Holds one end of a free roller under a pool cleaner and lets that end rise 3 mm over bumps. It goes in from below by hand.

Datum: the roller's axis at rest, and the roller's end face; z runs outward.

- Roller stub: 10 mm diameter, 6.5 mm long.
- The bay's end wall is at z 7.5 at the bottom and 6.9 at the roof.
- Two upright guide ribs on that wall start at z 3.2. Their inner faces are 7.8 mm either side of the axis at the top and open slightly downward.
- The bay's roof is 40.5 mm above the axis and 3.5 mm thick. It is level from there toward the robot's middle; on the other side it curves down, by 0.8 mm at the rib. A hole through it measures 15.6 mm between the ribs' line by 4 mm, from z 2.9 to 6.9.
- The bay opens 9 mm below the axis.
- Load: 50 N upward if the full cleaner lands on one roller.
- Pool water and grit.
- Yearly need: 80,000.

The part must slide up between the ribs, lock in the roof hole and pass 50 N into the roof. Acetal suits both the running stub and the snaps, and it moulds in two halves.

A 2.5 mm disc has an upright slot, 10.6 mm wide with 3 mm of travel. Bars above and below the slot lengthen the bearing for the stub.

Two prongs, 2.4 mm thick, run up the ribs and hook over the roof with 0.9 mm barbs. Each must bend in by 0.8 mm. About 32 mm of it is free above the disc, so the strain is 1.5 × 2.4 × 0.8 / 32² = 0.3%.

The barbs only stop the part from falling. Upward load goes through a central strut, which meets the roof over 3 × 2.4 mm, so 50 N gives 7 MPa. A stem beside the strut stiffens it, and the stem's head fills most of the hole between the prongs, but leaves them 1.2 mm each to bend.

The strut's top lies 40.3 mm above the axis, 0.2 mm short of the roof, and the barbs sit 3.7 mm above it. A strut that reached the roof at 40.5 mm would leave them just the roof's thickness, 3.5 mm. On the roof's level side the barb would then have no room, and a roof moulded 0.1 mm too thick would keep it from clicking over; now such a roof still leaves 0.1 mm. Under upward load the part first rises by the 0.2 mm, until the strut meets the roof.

CAD program (CadQuery, mm):

```python
"""Roller retainer. x along the robot, y up from the roller's axis, z outward from the disc's inner face, which lies 0.5 mm outside the roller's end face. The slot lets the roller rise."""

import math

import cadquery as cq

PLAY = 0.3  # running fit between mouldings
TUB_WALL = 3.5
DECK_Z = 80
ROLLER_D = 72
ROLLER_Z, ROLLER_LIFT = ROLLER_D / 2, 3
STUB_D = 10
RETAINER_D = 28
RETAINER_T = 2.5
PRONG_T = 2.4
PRONG_H = 3.8
BARB = 0.9
PRONG_X = STUB_D / 2 + PLAY + PRONG_T  # outer face of each prong
DRAFT = PRONG_H * math.tan(math.radians(0.55))


def drafted(wire, offset):
    """A solid PRONG_H tall on a wire, its top offset with sharp corners."""
    top = wire.offset2D(offset, "intersection")[0].moved(cq.Location(cq.Vector(0, 0, PRONG_H)))
    return cq.Workplane(obj=cq.Solid.makeLoft([wire, top]))


ROOF_Z = DECK_Z - TUB_WALL

slot, roof, deck = STUB_D + 2 * PLAY, ROOF_Z - ROLLER_Z, DECK_Z - ROLLER_Z
retainer = cq.Workplane("XY").circle(RETAINER_D / 2).extrude(RETAINER_T)

prong = [
    (PRONG_X - PRONG_T, -slot / 2 - PRONG_T),
    (PRONG_X - PRONG_T, -9),
    (PRONG_X, -9),
    (PRONG_X, deck),
    (PRONG_X + BARB, deck),
    (PRONG_X + BARB, deck + 0.8),
    (PRONG_X - 0.8, deck + 4),
    (PRONG_X - PRONG_T, deck + 4),
    (PRONG_X - PRONG_T, slot / 2 + ROLLER_LIFT + PRONG_T),
]
stem, plug = PRONG_T / 2, slot / 2 - BARB - 0.3  # its head stops the deck's hole between the prongs
half = prong + [(stem, slot / 2 + ROLLER_LIFT + PRONG_T), (stem, roof - 3), (plug, roof), (plug, deck)]
level = cq.Workplane("XY", origin=(0, 0, RETAINER_T))
outline = level.polyline(half + [(-x, y) for x, y in half[::-1]]).close().val()
opening = level.center(0, ROLLER_LIFT / 2).rect(slot, slot + ROLLER_LIFT).val()
prongs = drafted(outline, -DRAFT).cut(drafted(opening, DRAFT))

strut = roof - 0.2  # room for the barbs to click over the roof
rib = (
    cq.Workplane("XY")
    .polyline([(-1.5, RETAINER_D / 2 - 2), (1.5, RETAINER_D / 2 - 2), (1.5, strut), (-1.5, strut)])
    .close()
    .extrude(RETAINER_T)  # meets the bay's roof under load
)
stub_slot = (
    cq.Workplane("XY")
    .center(0, ROLLER_LIFT / 2)
    .slot2D(ROLLER_LIFT + slot, slot, 90)
    .extrude(RETAINER_T)
)

result = retainer.union(rib).cut(stub_slot).union(prongs)
```
